- Millimetre scale for the fore and aft position of a specimen on a microscope stage. Datum: centre of the stage disc, x to the right, y to the rear, heights from the disc's top.
- Disc: 55 mm radius, with M1.6 threads at x 50.5, y ±14. A separate rim surrounds it.
- A vernier on the moving plate runs along the scale. Its edge is at x 46.2 and its top 1.2 mm up. Its lines span 9 mm, from y -6 to 3 at home, and the plate moves from -17.5 to +19.5 mm.
- Screw heads are 3 mm across.
- No load beyond cleaning. Immersion oil and 70% ethanol reach it.
- 300 a year.

The vernier's lines sweep from -6 - 17.5 = -23.5 to 3 + 19.5 = 22.5 mm, so the scale is divided from -24 to 24 mm.

Its straight edge lies at x 46.5, 0.3 mm from the vernier, close enough to read across without rubbing. The outer edge follows the disc at 54.8 mm radius and stays just inside the rim. That gives a segment 58 mm long, whose pointed ends are cut square to leave 52 mm, 2 mm past the last lines. It is cut from 1 mm sheet by laser. The sheet's top lies 0.2 mm below that of the vernier, nearly level, which keeps the reading error small when seen at an angle.

Lines are 1.4 mm long, and 2.2 mm at every fifth. The longest ends at x 48.7, while the screw heads begin at x 49, so no line is covered.

Nickel silver needs no lacquer that ethanol could lift, and the lines are engraved 0.2 mm deep to outlast wiping.

The part in FreeCAD (millimetres):

```python
"""Stage scale."""

import math

import FreeCAD as App
import Part
from FreeCAD import Vector

CLEAR = {1.6: 1.8, 2: 2.3, 2.5: 2.8, 3: 3.4, 4: 4.5, 5: 5.5}
TICK = 0.2  # depth of engraved ticks
DISC_R = 55
SCALE_X, SCALE_T, SCALE_SCREWS = 46.5, 1, [(50.5, y) for y in (-14, 14)]
Z = Vector(0, 0, 1)


def hole(shape, d, at, along, depth):
    return shape.cut(Part.makeCylinder(d / 2, depth, at, along))


def ticks(shape, lines):
    """Engraves a vee along each (start, end)."""
    grooves = []
    for start, end in ((Vector(*a), Vector(*b)) for a, b in lines):
        across = Z.cross(end - start).normalize()
        bottom = start - Z * TICK
        right = start + across * (2 * TICK) + Z * TICK
        left = start - across * (2 * TICK) + Z * TICK
        vee = Part.Face(Part.makePolygon([bottom, right, left, bottom]))
        grooves.append(vee.extrude(end - start))
    return shape.cut(grooves)


SCALE_LINES = [((SCALE_X - 0.3, y, SCALE_T), (SCALE_X + (2.2 if y % 5 == 0 else 1.4), y, SCALE_T)) for y in range(-24, 25)]

# A slice of the disc, with its ends cut square
radius = DISC_R - 0.2
half = 52 / 2
end_x = math.sqrt(radius**2 - half**2)
a, b = Vector(SCALE_X, -half, 0), Vector(end_x, -half, 0)
c, d = Vector(end_x, half, 0), Vector(SCALE_X, half, 0)
profile = Part.Wire([
    Part.LineSegment(a, b).toShape(),
    Part.Arc(b, Vector(radius, 0, 0), c).toShape(),
    Part.LineSegment(c, d).toShape(),
    Part.LineSegment(d, a).toShape(),
])
scale_plate = Part.Face(profile).extrude(Z * SCALE_T)
scale_plate = ticks(scale_plate, SCALE_LINES)
for at in SCALE_SCREWS:
    scale_plate = hole(scale_plate, CLEAR[1.6], Vector(*at, 0), Z, SCALE_T)

result = scale_plate
Part.show(result)
```
